Air at up to 7 bar drives this piston 24 mm each way in a polished 32 mm bore, between end faces 44.5 mm apart. The front chamber's air comes through a 2.5 mm hole in the bore's wall, centred 7.1 mm from the front end face. A urethane washer, 16 x 24 x 3 mm, must stay on each of its faces and take the blow at the end of the stroke. The piston carries an O-ring of 27.5 x 2.5, a split guide ring of 29 x 32 x 2.4 and a split magnet of 25 x 30.6 x 3.4. A countersunk M6 screw with a 13.4 mm head enters from the rear and clamps it to a 12 mm rod, whose counterbore is 8.4 wide and 4.4 deep; two 6 x 1.5 O-rings seal the screw, one in the piston and one at the bottom of the counterbore. Annual quantity is 800.

The end faces leave 44.5 − 24 − 6 = 14.5 mm between the washers, and that is the length of the piston's body. It is turned from 6061-T6 bar, which is light to stop.

From the rear come the seal, the guide ring and the magnet, each in its own groove. The seal groove's 27.7 mm floor squeezes the O-ring by 14%. The outside is 31.7 mm, so the guide ring touches the bore first, and it steps down to 31 at the front, to let the air past when the piston covers the front chamber's hole at the end of the stroke.

A hub 17 across and 1.5 high on each face is undercut to 16.2, so each washer snaps on behind a lip. The other 1.5 mm of the washer is free to give before metal touches.

The screw's seat is sunk in the rear hub, with a recess for its O-ring below. An 8.36 mm spigot in front centres the rod. It is 2.5 mm long, which leaves 1.9 mm of the counterbore for the second O-ring.

The part in build123d (millimetres):

```python
"""Piston."""

from collections import namedtuple
from build123d import *

Thread = namedtuple("Thread", "name d pitch drill")
M6 = Thread("M6", 6, 1, 5)
MOUTH = 0.3  # chamfer on the outer edges of the hubs, the front and the spigot
BORE = 32
PISTON_D, PISTON_L, NOSE_D = 31.7, 14.5, 31
HUB_D, HUB_ROOT, HUB_H = 17, 16.2, 1.5  # undercut, so that each bumper is held behind a lip
SEAL_GROOVE = (2.4, 3.3, 27.7)
WEAR_GROOVE = (6.6, 2.5, 29)
MAGNET_GROOVE = (10, 3.5, 25)
SCREW_HOLE = 6.4
SCREW_HEAD = 13.44
SCREW_SUNK = 0.1
GLAND_D = 8.4
GLAND_W = 1.9
GLAND_END = SCREW_SUNK + (SCREW_HEAD - M6.d) / 2 + GLAND_W - HUB_H
SPIGOT_D, SPIGOT_L = GLAND_D - 0.04, 2.5


def facing(normal, *points):
    """Places on a face that looks along normal."""
    return Locations(*[Plane(point, z_dir=normal) for point in points])


def half_section(points):
    """The (radius, z) outline of a turned piece."""
    with BuildSketch(Plane.XZ, mode=Mode.PRIVATE) as section:
        with BuildLine():
            Polyline(*points, close=True)
        make_face()
    return section.sketch


def piston_outside():
    """(radius, z) from the rear hub to the spigot, without the grooves."""
    r, hub, root, spigot, front = PISTON_D / 2, HUB_D / 2, HUB_ROOT / 2, SPIGOT_D / 2, PISTON_L + HUB_H
    step = MAGNET_GROOVE[0] + MAGNET_GROOVE[1] / 2
    return [(hub - MOUTH, -HUB_H), (hub, MOUTH - HUB_H), (root, 0), (r - 0.8, 0), (r, 0.8), (r, step), (NOSE_D / 2, step),
            (NOSE_D / 2, PISTON_L - MOUTH), (NOSE_D / 2 - MOUTH, PISTON_L), (root, PISTON_L), (hub, front - MOUTH), (hub - MOUTH, front),
            (spigot, front), (spigot, front + SPIGOT_L - MOUTH), (spigot - MOUTH, front + SPIGOT_L)]


outside = piston_outside()
with BuildPart() as piston:
    revolve(half_section([(0, outside[0][1]), *outside, (0, outside[-1][1])]), Axis.Z)
    for start, width, d in (SEAL_GROOVE, WEAR_GROOVE, MAGNET_GROOVE):
        with BuildSketch(Plane.XY.offset(start)):
            Circle(BORE / 2)
            Circle(d / 2, mode=Mode.SUBTRACT)
        extrude(amount=width, mode=Mode.SUBTRACT)
    with facing((0, 0, -1), (0, 0, -HUB_H)):
        CounterSinkHole(SCREW_HOLE / 2, SCREW_HEAD / 2 + SCREW_SUNK, counter_sink_angle=90)
        Hole(GLAND_D / 2, HUB_H + GLAND_END)

result = piston.part
```
